Joins a glass lifter's suction frame to the hub on which it rotates. Datum: the hub's axis.

- Hub, behind: a flange of 155 mm with six M10 threads on a 130 mm circle. Its 100 mm body passes forward through this part.
- Frame, in front: 60 mm square tubes, their corners rounded to 8 mm, welded as a square, with centre lines 170 mm from the axis on all four sides.
- A spring plunger with a 12 mm pin stands behind, 108 mm from the axis. It must lock the frame every 45°.
- Two 10 mm vacuum hoses pass from front to back, outside the hub and inside the tubes.
- Two vacuum manifolds sit on the back, each on two M5 screws 60 mm apart.
- Load: a 600 kg pane, 140 mm in front, gripped up to 100 mm off centre.
- Outdoors; 150 a year.

Everything here lies in one plane, so one laser-cut S355 plate, 10 mm thick, does it all.

The tubes' square measures 400 mm outside, but with the rounded corners its flat face ends at 384 mm. A 390 mm plate would overhang the flat by 3 mm a side, and its fillet weld would have only the rounded corner to land on. So the plate measures 370 mm, which leaves 7 mm of flat for a 5 mm fillet. A 100.5 mm hole centres it on the hub's body, and six 11 mm holes take the flange's screws.

Eight 12.5 mm holes on a 108 mm radius give the 45° steps. A pane 100 mm off centre turns with 589 Nm, which is 5.5 kN at the plunger. On 12 x 10 mm of plate that is 45 MPa. These holes are drilled, since a round, square-edged hole locks with less shake.

Two 20 mm holes in opposite corners, 158 mm out, take the hoses in rubber grommets. Four M5 threads hold the manifolds 168 mm from the axis, well outside the plunger's circle.

CAD program (CadQuery, mm):

```python
"""Centre plate."""

import cadquery as cq

HUB_D = 100
HUB_PCD = 130
ROLL_INDEX_R = 108
INDEX_HOLE = 12.5
CENTRE_T = 10
RAIL = 60
RAIL_PITCH = 340
WELD_STEP = 15  # from the tubes' outer face in to the plate's edge: 8 of rounded corner, and 7 of flat for the fillet weld
MANIFOLD_A, MANIFOLD_PITCH, HOSE_HOLE, HOSE_HOLE_D = 168, 60, 112, 20

HOSE_HOLES = [(-HOSE_HOLE, HOSE_HOLE), (HOSE_HOLE, -HOSE_HOLE)]


def make_centre_plate():
    side = RAIL_PITCH + RAIL - 2 * WELD_STEP
    return (
        cq.Workplane("XY")
        .box(side, side, CENTRE_T, centered=(True, True, False))
        .edges("|Z")
        .fillet(10)
        .faces(">Z")
        .workplane(origin=(0, 0, 0))
        .hole(HUB_D + 0.5)
        .polarArray(HUB_PCD / 2, 0, 360, 6)
        .hole(11)
        .polarArray(ROLL_INDEX_R, 0, 360, 8)
        .hole(INDEX_HOLE)
        .pushPoints(HOSE_HOLES)
        .hole(HOSE_HOLE_D)
        .rarray(MANIFOLD_PITCH, 2 * MANIFOLD_A, 2, 2)
        .hole(5)
    )


result = make_centre_plate()
```
